This is the outer sheet of a laser cutter's lifting lid. Distances are from the lid's centreline, the cabinet's front face and its top face.

- The lid fills a 1070 wide gap between columns with a 90 radius nose. A fixed band starts 682 back; another lies 210 below the top.
- A 796 x 364 window pane is centred 394 back, under the sheet, on 12 mm foam tape.
- Twelve M4 press studs hold it, measured from its centre: x ±120 and ±360 at y ±186.6; x ±402.6 at y ±100.
- Handle: two M4 screws 102 apart, 155 below the top.
- Earth stud: M4, 480 left, 630 back.
- Ribs and side plates are welded inside.
- It is lifted by hand, so weight matters. 200 a year.

Weight hangs far from the hinge, so I take 1.2 mm DC01 and leave stiffness to the ribs and side plates. The skin weighs about 6.1 kg; in 1.5 mm it would be 1.5 kg more.

Laser cutting makes every opening in the flat, then the nose is rolled to 90 mm outside to line up with the columns. The sheet is 1067 mm wide, leaving 1.5 mm each side, and stops 2 mm short of both bands.

The window opening is 764 x 332 mm. That laps the pane by 16 mm all round, enough for the 12 mm tape. Its corners have a 25 mm radius to keep cracks and dents from starting there. The stud holes are 4 mm and stay square-edged, as press studs need; the handle's are 4.5 mm. Other exposed edges are broken by 0.25 mm, since hands go there daily.

The part in FreeCAD (millimetres):

```python
"""Lid skin, as it lies shut.

x is measured from the cabinet's left side, y from its front face, and z upward from the floor; the lid's centreline is x = 682, and the top face z = 1020.
"""

import math

import FreeCAD as App
import Part
from FreeCAD import Vector

TOP = 1020
NOSE_R = 90
SKIN = 1.2
GAP = 1.5  # at each side of the lid
EDGE_BREAK = 0.25  # on cut edges that lie open to the hand
MID, BAY = 682, 1070  # middle and width of the opening between the columns
LID_FOOT = 812
LID_REAR = 680
WINDOW_Y = 394
WINDOW = (764, 332)
WINDOW_R = 25
WINDOW_LAP = 16
WINDOW_SPACER = (4.3, 8, 6)
CLAMP_STUDS = ((-360, -120, 120, 360), (-100, 100))
CLAMP_STUD = WINDOW_LAP + 0.6 + WINDOW_SPACER[1] / 2  # the pane has room to grow over 25 K
WINDOW_STUDS = [(x, s * (WINDOW[1] / 2 + CLAMP_STUD)) for s in (-1, 1) for x in CLAMP_STUDS[0]] + [(s * (WINDOW[0] / 2 + CLAMP_STUD), y) for s in (-1, 1) for y in CLAMP_STUDS[1]]
HANDLE_Z = 865
HANDLE_PITCH = 102
LID_EARTH = (202, 630)
CLEAR = {3: 3.4, 4: 4.5, 5: 5.5, 6: 6.6, 8: 9}
SIDES = (-1, 1)


def two(a, b, centre=(0, 0)):
    """Two spots, (a, b) apart."""
    return [(centre[0] + s * a / 2, centre[1] + s * b / 2) for s in SIDES]


def rods(d, spots, a, b, axis="Z"):
    """Cylinders from a to b along an axis; spots give the other two coordinates."""
    k = "XYZ".index(axis)
    direction = Vector(*[int(i == k) for i in range(3)])
    return [Part.makeCylinder(d / 2, b - a, Vector(*spot[:k], a, *spot[k:]), direction) for spot in spots]


def deburred(sheet, t, edge):
    """A sheet with its cut edges broken on both faces. Round holes stay square, as clinched studs and nuts need them."""
    def is_across(line):
        return abs(line.Length - t) < 0.001

    cuts = [face for face in sheet.Faces if any(is_across(line) for line in face.Edges)]
    lines = [line for face in cuts for line in face.Edges if not is_across(line) and not line.isClosed()]
    return sheet.makeChamfer(edge, lines)


# section of the bent sheet, at the lid's left side
left = MID - BAY / 2 + GAP
nose_y, nose_z = NOSE_R, TOP - NOSE_R


def on_nose(r, angle):
    a = math.radians(angle)
    return Vector(left, nose_y + r * math.cos(a), nose_z + r * math.sin(a))


inner_r = NOSE_R - SKIN
rear_top = Vector(left, LID_REAR, TOP)
rear_under = Vector(left, LID_REAR, TOP - SKIN)
foot_front = Vector(left, 0, LID_FOOT)
foot_back = Vector(left, SKIN, LID_FOOT)
outer = [on_nose(NOSE_R, angle) for angle in (90, 135, 180)]
inner = [on_nose(inner_r, angle) for angle in (180, 135, 90)]
section = Part.Wire([
    Part.LineSegment(rear_top, outer[0]).toShape(),
    Part.Arc(*outer).toShape(),
    Part.LineSegment(outer[2], foot_front).toShape(),
    Part.LineSegment(foot_front, foot_back).toShape(),
    Part.LineSegment(foot_back, inner[0]).toShape(),
    Part.Arc(*inner).toShape(),
    Part.LineSegment(inner[2], rear_under).toShape(),
    Part.LineSegment(rear_under, rear_top).toShape(),
])
skin = Part.Face(section).extrude(Vector(BAY - 2 * GAP, 0, 0))

# the cutters reach past both faces of the sheet
low, high = TOP - 2 * SKIN, TOP + SKIN
window = Part.makeBox(*WINDOW, high - low, Vector(MID - WINDOW[0] / 2, WINDOW_Y - WINDOW[1] / 2, low))
window = window.makeFillet(WINDOW_R, [e for e in window.Edges if abs(e.Length - (high - low)) < 0.001])

cutters = [window]
cutters += rods(4, [(MID + x, WINDOW_Y + y) for x, y in WINDOW_STUDS], low, high)
cutters += rods(CLEAR[4], two(HANDLE_PITCH, 0, (MID, HANDLE_Z)), -SKIN, 2 * SKIN, "Y")
cutters += rods(4, [LID_EARTH], low, high)
skin = skin.cut(cutters).Solids[0]

result = deburred(skin, SKIN, EDGE_BREAK)
Part.show(result)
```
